At the rear of a warehouse platform, an emergency stop box and a laser scanner need a common mount on the flat deck. Distances are from the deck's end edge and from the centreline.

- Fixing: M5 threads in a bar under the deck, 6 and 23 mm in from the edge, 31 mm to either side. The deck has clearance holes there.
- Stop box: stands on four pillars with M4 studs 6 mm long, 103 and 161 mm in, 50 mm to either side. People hit the button hard.
- Scanner: 50 mm square, centred 1 mm in from the edge, looking outward. Its two M3 threads open downward, 14 mm beyond the edge, 20 mm to either side.
- Leads go down through two rubber grommets in the deck, on the centreline, 63 and 132 mm in. Their rims are 25 mm wide and 3 mm high.
- When the platform backs into something, the scanner must not be the first thing to touch.
- 100 a year.

One flat plate can carry both devices, because everything mounts at deck level. I use 8 mm 6061, laser cut and then drilled and tapped. That thickness gives the 6 mm pillar studs full thread and stays stiff where the plate overhangs the deck.

The tail under the stop box is 114 mm wide, which leaves 5 mm of metal outside the tapped holes. It lies on the deck, so a blow on the button goes straight down. Past the box the plate narrows to 82 mm, enough for the M5 screws beside the scanner.

The round nose reaches 59 mm beyond the deck, 35 mm ahead of the scanner's face, and so meets an obstacle first. The scanner is screwed on from below through 3.4 mm holes.

Two 26 mm holes clear the grommet rims, so the plate sits flat. Corners are rounded to 8 mm, and the plate is painted black.

CAD program (build123d, mm):

```python
"""Stop bracket. x runs outward from the platform's middle, with the deck's end edge at x = 609; y = 0 is the centreline, and the plate lies on the deck at z = 0."""

from build123d import *

CLEAR = {3: 3.4, 4: 4.5, 5: 5.5, 6: 6.6, 8: 9, 10: 11}
BRACKET_T = 8
REAR_BRACKET = (668, 652, 440, 41)
REAR_FLARE = (511, 547, 57)                     # the wide part ends, the narrow one begins, half width
REAR_BRACKET_SCREWS, REAR_CABLE_HOLES, REAR_SCANNER_X = [(586, -31), (586, 31)], [((477, 0), 26), ((546, 0), 26)], 608
REAR_BRACKET_BUTTONS = [(603, -31), (603, 31)]
SCANNER_SCREWS = [(15, -20), (15, 20)]
STOP_X = 477
STOP_PILLARS = [(x, y) for x in (-29, 29) for y in (-50, 50)]


def moved_by(points, place):
    return [(x + place[0], y + place[1]) for x, y in points]


def bracket(outline, holes, threads):
    """A plate with a round nose; outline runs from the nose's +y end round to its -y end, then the tip."""
    with BuildPart() as plate:
        with BuildSketch() as plan:
            with BuildLine():
                Polyline(*outline[:-1])
                ThreePointArc(outline[-2], outline[-1], outline[0])
            make_face()
            fillet(plan.vertices(), 8)
            for place, d in holes + threads:
                with Locations(place):
                    Circle(d / 2, mode=Mode.SUBTRACT)
        extrude(amount=BRACKET_T, dir=(0, 0, 1))
    return plate.part


REAR_SCANNER_SCREWS = moved_by(SCANNER_SCREWS, (REAR_SCANNER_X, 0))
PILLARS = moved_by(STOP_PILLARS, (STOP_X, 0))

(nose, neck, tail, half), (wide, narrow, flare) = REAR_BRACKET, REAR_FLARE
side = [(neck, half), (narrow, half), (wide, flare), (tail, flare)]
holes = REAR_CABLE_HOLES + [(p, CLEAR[5]) for p in REAR_BRACKET_SCREWS + REAR_BRACKET_BUTTONS] + [(p, CLEAR[3]) for p in REAR_SCANNER_SCREWS]

result = bracket([*side, *[(x, -y) for x, y in side[::-1]], (nose, 0)], holes, [(p, 4) for p in PILLARS])
```
